The forward camera head of an underwater vehicle stands on a short aluminium pedestal, and a robot arm may lean against it. Design the brace that spreads this push into the plate beneath; one goes on each side. From the plate's top as height 0, the pedestal is a tube 100 mm across with a flange 164 mm across, whose underside is at 68 mm. The flange's screws sit on a radius of 72 mm, 30° either side of fore and aft, so the athwartships positions are free. The plate is 10 mm thick aluminium and reaches 205 mm from the centre. Assume 1 kN sideways, 238 mm above the plate. Sea water all round. Four are needed each year.

The push makes 1,000 × 0.238 = 238 N m. A 100 mm tube alone would put that into thin plate close to its own weld. A gusset on each side, 90 mm long, widens the footing to 280 mm, and the force at each tip falls to 238 / 0.28 = 850 N.

It is a flat piece of 8 mm 6061, cut by laser and welded to tube and plate. It is 68 mm high, so its 15 mm top edge also meets the flange's underside. From there the edge slopes to a 12 mm toe, which gives the weld solid metal to end on.

At the tube the gusset bends with 850 × 90 / (8 × 68² / 6) = 12 MPa. Its worst section is 16 mm from the tip, where it is only 24 mm high: 850 × 16 / (8 × 24² / 6) = 18 MPa. That is still little for 6061, so the plate sets the limit.

The part in OpenSCAD (millimetres):

```openscad
// Pedestal gusset, drawn lying flat: x runs outward from the tube's skin, y up from the plate's top, z through the thickness.

$fn = 96;

PEDESTAL_H = 83;
GUSSET_L = 90;
GUSSET_T = 8;
RIB_T = 12;
RIB_H = 70;

module rib(length, high = RIB_H, t = RIB_T) {
    linear_extrude(height = t)
        polygon([[0, 0], [length, 0], [length, 12], [15, high], [0, high]]);
}

rib(GUSSET_L, PEDESTAL_H - 15, GUSSET_T);
```
